Rented hand trainers go from patient to patient. In the left one, the forearm lies under a rigid nylon shell, and this part is the padding between them.

Measured back from the wrist axis:

- The shell runs from 11 mm, or 17 mm along its ridge, to 142 mm. It is a half cone, 71 mm wide outside at the wrist, widening by 4.5° a side.
- Inside it has a flat along the top and one at 45° on each side. Each 45° flat carries three hook-and-loop pads, 20 x 10 x 1.4 mm, at 30, 75 and 120 mm. Their hook halves are stuck to the shell, their loop halves sewn to this part.
- On the little finger's side a hard pad with screws stands inward between about 60 and 115 mm.
- A lead, a nut plate and screws on the inside must be covered. The rearmost two screws are at 136 mm, with heads 6.7 mm wide.
- The wrist end and the elbow end have no width to spare.
- Arm straps start 6.5 mm below the wrist axis and must stay free.
- Removable without tools, washable; 120 a year.

What matters is a thin layer that covers hard spots, washes well and goes back into the same place. Spacer fabric 2 mm thick does this. It is cut flat with sealed edges, then shaped warm over a form, so it takes the shell's faceted inside and keeps it.

The top panel lies on the flat along the shell's ridge. The panels beside it follow the 45° flats, 1.4 mm further in, where the pads hold them. Covering the top from 6 to 141 mm hides the lead, the nut plate and the rearmost two screws, and lets the soft edge reach about 10 mm past the shell's front, where the wrist bends. Those screws set the back edge: their heads reach to 139.4 mm, and an edge at 136 mm would run across their middle and leave half of each bare. At 141 mm it passes them by 1.6 mm and still ends about 1 mm inside the shell.

Down the sides, fabric would cost 4 mm of width. So the skirts exist only from 58 to 118 mm, where the hard pad has to be covered. They end 5.5 mm below the wrist axis, just above the straps. The bend on the pad's side is tighter, 8 mm against 22 mm, because the pad stands further in.

The model, in build123d:

```python
"""Forearm liner mirrored."""

import functools
import math
from collections import namedtuple
from build123d import *

def heading(v):
    return math.degrees(math.atan2(v.Y, v.X))


def spot(place, *point):
    return (place * Pos(*point)).position


def way(place, *direction):
    return spot(place, *direction) - place.position


SHELL_FRONT = -11
SHELL_AXIS = -5.5
SHELL_R, SHELL_TAPER, SHELL_WALL = 35.5, 4.5, 2.5  # room for an arm 66 mm wide at the wrist, 66 to 72 mm at the hard pad and 84 mm at the elbow end
SPINE_T, FLANK_T, FLANK_WAY = 5.4, 3, 45  # flats inside the shell: one along its ridge, and one for the hook-and-loop pads on each side of it
TIE_PAD_T = 7
LINER_T, LINER_FRONT, LINER_BACK, LINER_SKIRT = 2, -6, -141, (-58, -118)  # washable spacer fabric, shaped warm; its back covers the rearmost screws, and its skirts leave the wrist and the elbow end their width
TAPE_T = 1.4


def patch(*corners, mode=Mode.ADD):
    points = [Vector(c) for c in corners]
    area = sum(a.X * b.Y - b.X * a.Y for a, b in zip(points, points[1:] + points[:1]))
    Polygon(*(points if area > 0 else points[::-1]), align=None, mode=mode)


Bend = namedtuple("Bend", "line angle radius allowance before after")  # line: in the flat, where the bend begins, x across it; before, after: the panels' places


def bends(first, planes, radii, t):
    """The bends that take a sheet, whose outside lies in the place first, through the given planes; radii are outside."""
    found, panel = [], first
    for plane, radius in zip(planes, radii):
        local = panel.inverse() * plane
        normal = way(local, 0, 0, 1)
        angle = math.acos(normal.Z)
        apex = normal.dot(local.position) / math.sin(angle)
        line = Rot(0, 0, heading(normal)) * Pos(apex - radius * math.tan(angle / 2), 0, 0)
        allowance = angle * (radius - t + k_factor(radius - t, t) * t)
        after = panel * line * Pos(0, 0, -radius) * Rot(0, math.degrees(angle), 0) * Pos(-allowance, 0, radius) * line.inverse()
        found.append(Bend(line, math.degrees(angle), radius, allowance, panel, after))
        panel = after
    return found


def k_factor(inside, t):
    return 0.38 if inside <= t else 0.43 if inside <= 3 * t else 0.5


def in_flat(panel, place, *point):
    p = spot(panel.inverse() * place, *point)
    return Vector(p.X, p.Y)


def across(bend, place, *point):
    """Where an edge that comes from a point crosses a bend squarely: both ends, in the flat."""
    along = spot((bend.before * bend.line).inverse() * place, *point).Y
    return [spot(bend.line, x, along, 0) for x in (0, bend.allowance)]


def fold(blank, first, chains, t):
    """The flat blank, folded along chains of bends that run outward from its first panel."""
    panels, base = [], blank
    for chain in chains:
        base = base.split(Plane(chain[0].line * Rot(0, 90, 0)), Keep.BOTTOM)
        for bend, following in zip(chain, [*chain[1:], None]):
            edge = blank & Edge.make_line(*(spot(bend.line, bend.allowance / 2, y, 0) for y in (-500, 500)))
            ends = [spot(bend.line.inverse(), *v).Y for v in edge.vertices()]
            section = Face(Wire.make_polygon([(0, min(ends), 0), (0, max(ends), 0), (0, max(ends), -t), (0, min(ends), -t)]))
            panels.append(bend.before * bend.line * Solid.revolve(section, bend.angle, Axis((0, 0, -bend.radius), (0, 1, 0))))
            face = blank.split(Plane(bend.line * Pos(bend.allowance + 1e-6, 0, 0) * Rot(0, 90, 0)), Keep.TOP)
            face = face.split(Plane(following.line * Rot(0, 90, 0)), Keep.BOTTOM) if following else face
            panels.append(bend.after * Solid.extrude(face, (0, 0, -t)))
    return (first * Solid.extrude(base, (0, 0, -t))).fuse(*panels, tol=1e-4)


def shell_radius(x):
    return SHELL_R + (SHELL_FRONT - x) * math.tan(math.radians(SHELL_TAPER))


def on_shell(x, angle, depth=0):
    """A place on the shell's cone, so far round from its ridge toward the thumb, z outward."""
    return Pos(x, 0, SHELL_AXIS) * Rot(-angle, 0, 0) * Pos(0, 0, shell_radius(x) - depth) * Rot(0, SHELL_TAPER, 0)


def forearm_liner_bends():
    """The liner lies on the flat along the ridge, on the hook-and-loop pads, and on the shell's side at the thumb and the hard pad at the little finger."""
    return [bends(on_shell(0, 0, SPINE_T), [on_shell(0, side * FLANK_WAY, FLANK_T + TAPE_T), on_shell(0, side * 90, skirt)], radii, LINER_T)
            for side, skirt, radii in ((1, SHELL_WALL + 0.3, (14, 22)), (-1, TIE_PAD_T, (14, 8)))]


def forearm_liner_blank():
    halves = []
    for side, (upper, lower) in zip((1, -1), forearm_liner_bends()):
        edge, down = (lambda bend, x: across(bend, on_shell(x, 0), 0, 0, 0)), way(lower.line, 1, 0, 0)
        corner = lambda x: edge(lower, x)[0] - 0.5 * down
        rim = lambda x: corner(x) + down * down.dot(in_flat(lower.after, on_shell(x, 90 * side), 0, 0, 0) - corner(x))
        front, back = LINER_SKIRT
        halves.append([*edge(upper, LINER_FRONT), corner(LINER_FRONT), corner(front), rim(front), rim(back), corner(back), corner(LINER_BACK), *edge(upper, LINER_BACK)[::-1]])
    with BuildSketch() as blank:
        patch(*halves[0], *halves[1][::-1])
    return blank.faces()[0]


@functools.cache
def make_forearm_liner():
    chains = forearm_liner_bends()
    with BuildPart() as liner:
        add(fold(forearm_liner_blank(), chains[0][0].before, chains, LINER_T))
    return liner.part


result = mirror(make_forearm_liner(), Plane.XZ)
```
